An arm on the outside of a carrier's front wall carries the front axle's pivot. Its two sides meet the 3 mm wall 92.5 to 152.5 mm above the hull floor, and each can bring in about 100 N m of bending, roughly 1.7 kN of pull at its lower edge. One of these parts stands inside the wall behind each side, and leads that pull to the floor and to the wall's upper end. The wall's inner face is flat up to 149.5 mm, where it bends into a flange. A deck edge lies 42 mm behind that face, 87.5 mm up. A 7 mm motor cable crosses with its centre 43 mm behind the face and 26 mm up. A weld bead fills the corner of wall and floor. Two per vehicle make 600 a year.

The wall would bend like a drumhead under a pull at mid-height, so it needs depth behind it, in line with the arm's side. An upright plate gives that with the least steel: 3 mm S235, laser cut, welded to wall and floor.

It is deepest, 40 mm, around the arm's lower edge, and still clears the deck by 2 mm. Taken as a beam between floor and flange, it sees 1.7 kN × 92.5 × 57.5 / 150 = 60 N m. With a section modulus of 3 × 40² / 6 = 800 mm³ that is 75 MPa.

Below, it tapers to 28 mm at the floor. At the cable's height it is about 32 mm deep and leaves 7 mm free; at the full 40 mm it would touch. The top stops at 148.5 mm, just short of the wall's bend. The lower corner is cut off by 4 mm to pass the weld bead.

The part in CadQuery (millimetres):

```python
"""Nose rib. Stands on the floor behind the front wall, in line with a side of the nose arm."""

import cadquery as cq

TRAY_H = 97
HEIGHT = 385
TRAY_Z = HEIGHT - TRAY_H
HULL_Z = 129
HULL_T = 1.5
GASKET_FITTED = 2
HULL_TOP = TRAY_Z - GASKET_FITTED
FLOOR_Z = HULL_Z + HULL_T
FRONT_WALL_T = 3
NOSE_Z = 223
NOSE_T = 3
NOSE_TOP, NOSE_RIB_DEPTH = HULL_TOP - FRONT_WALL_T, 40


top, widest = NOSE_TOP - FRONT_WALL_T - 1 - FLOOR_Z, NOSE_Z - FLOOR_Z
corners = [(0, 4), (0, top), (-14, top), (-NOSE_RIB_DEPTH, widest + 10), (-NOSE_RIB_DEPTH, widest - 20), (-28, 0), (-4, 0)]
rib = cq.Workplane("XZ").polyline(corners).close().extrude(NOSE_T / 2, both=True)
rib = rib.edges("|Y").edges(">Z").edges("<X").fillet(4)
rib = rib.edges("|Y").edges("<X").fillet(20)

result = rib
```
